Between a robot's tool flange and the motorised slide of a laser head sits this adapter, wanted 60 times a year. From the flange's centre, the flange has a 31.5 mm recess 6 mm deep, four M6 threads at 45° on a 50 mm circle, and a 6 mm hole 25 mm up for a locating pin that the adapter carries; the slide has a flat back 72 mm wide, reaching from 92 mm below the centre to 66 mm above, and is held by four M4 screws 29 mm either side, at 80 below and 55 above. The robot twists the joint with up to 80 Nm, and every gram counts at the end of the arm.

The slide's flat back covers the flange's screws, so their heads must disappear into the adapter. That sets the thickness. In a 10 mm plate, counterbores 6.5 mm deep swallow the 6 mm heads and leave 3.5 mm to clamp.

Aluminium 6061-T6 keeps it light and bears the heads. At 9 kN a screw presses on 44 mm² with about 205 MPa, under the yield of 275. Four such screws hold 4 x 9 kN x 0.15 x 25 mm = 135 Nm by friction, against 80.

The plate is milled to the slide's own outline, 72 x 158 mm. A spigot of 31.46 mm diameter and 4 mm height centres it in the recess without touching bottom. The pin is pressed into a hole 0.03 mm tight and sets the angle. The M4 threads for the slide go right through. Spigot and counterbores lie on opposite faces, hence two set-ups.

CAD program (CadQuery, mm):

```python
"""Head bracket. It lies on the tool flange at z = 0; y is up the beam."""

import cadquery as cq

ISO_FLANGE = dict(pilot=31.5, circle=50, screw=6, pin=6)  # ISO 9409-1-50-4-M6
HEAD_BRACKET, HEAD_BRACKET_T, SLIDE_SCREWS = (72, -92, 66), 10, [(y, z) for y in (-29, 29) for z in (-80, 55)]
CLEAR = {3: 3.4, 4: 4.5, 5: 5.5, 6: 6.6, 8: 9, 10: 11, 12: 13.5, 20: 22}
COUNTERBORE = {3: 6.5, 4: 8, 5: 10, 6: 11, 8: 15, 10: 18, 12: 20, 20: 36}
FIT = 0.04
DOWEL_GRIP = 0.03

FLANGE_PIN = [(0, ISO_FLANGE["circle"] / 2)]

f = ISO_FLANGE
width, bottom, top = HEAD_BRACKET

pilot = (
    cq.Workplane("XY")
    .circle((f["pilot"] - FIT) / 2)
    .extrude(-4)
    .faces("<Z")
    .chamfer(0.5)
)

result = (
    cq.Workplane("XY")
    .center(0, (bottom + top) / 2)
    .rect(width, top - bottom)
    .extrude(HEAD_BRACKET_T)
    .edges("|Z")
    .fillet(6)
    .union(pilot)
    .faces(">Z")
    .workplane(origin=(0, 0, HEAD_BRACKET_T))
    .polarArray(f["circle"] / 2, 45, 360, 4)
    .cboreHole(CLEAR[f["screw"]], COUNTERBORE[f["screw"]], 6.5)
    .pushPoints(FLANGE_PIN)
    .hole(f["pin"] - DOWEL_GRIP)
    .pushPoints(SLIDE_SCREWS)
    .hole(4)
)
```
